The thumb lever of a fishing reel ends in a small plastic grip, which hangs inward beside the reel's side plate. Design the stud that joins the two.

- The lever's end is 1.5 mm thick and 7.4 mm wide, with a round 2.9 mm hole. The stud must never work loose in it.
- The grip has a blind bore, 4.0 mm across and 7 mm deep, and its open end sits 1.2 mm from the lever's inner face. It must neither slide off nor turn.
- The thumb may push sideways with 50 N at the grip's middle, 5.7 mm from the lever.
- The stud meets salt spray and is partly in view.
- Yearly need: 20,000.

The thumb's push tries to tip the stud out of the lever: 50 × 5.7 = 285 N·mm. A 2.8 mm tail alone would see about 130 MPa, so a flange 7.2 mm across bears on the lever and shares the load. It fits within the lever's 7.4 mm end, and its 1.2 mm height sets the grip's distance.

The tail passes through the lever and is staked into a 4.2 mm head. That closes the joint for good, with no screw to come loose. The stud is cold headed from brass C260, which suits both heading and staking, and is chromed.

The shank is knurled to 4.08 mm, so it presses 0.08 mm tight into the grip's 4.0 mm bore and keys it against turning. It is 6.8 mm long, 0.2 mm less than the bore is deep, and the grip seats on the flange before the stud bottoms. A 0.4 mm chamfer starts it in the plastic.

The part in CadQuery (millimetres):

```python
"""Grip stud."""

import cadquery as cq

SHEET = 1.5
STAKE_H = 0.6
STAKE_LIP = 0.7
RIDGES = 0.08  # the shank's straight knurl is drawn as a plain swell
GRIP_L = 9
STUD_D = 4
STUD_TAIL = 2.8
STUD_FLANGE = 1.2

# flange, with its shoulder at z = 0
stud = cq.Workplane("XY").circle(7.2 / 2).extrude(-STUD_FLANGE)

# knurled for the grip
stud = (
    stud.faces("<Z").workplane()
    .circle((STUD_D + RIDGES) / 2)
    .extrude(GRIP_L - 2.2)
    .faces("<Z").edges().chamfer(0.4)
)

# A tail from the shoulder through a sheet, and the head that is rolled over it.
stud = (
    stud.faces(">Z").workplane()
    .circle(STUD_TAIL / 2)
    .extrude(SHEET)
    .faces(">Z").workplane()
    .circle(STUD_TAIL / 2 + STAKE_LIP)
    .extrude(STAKE_H)
    .faces(">Z").edges().fillet(0.4)
)

result = stud
```
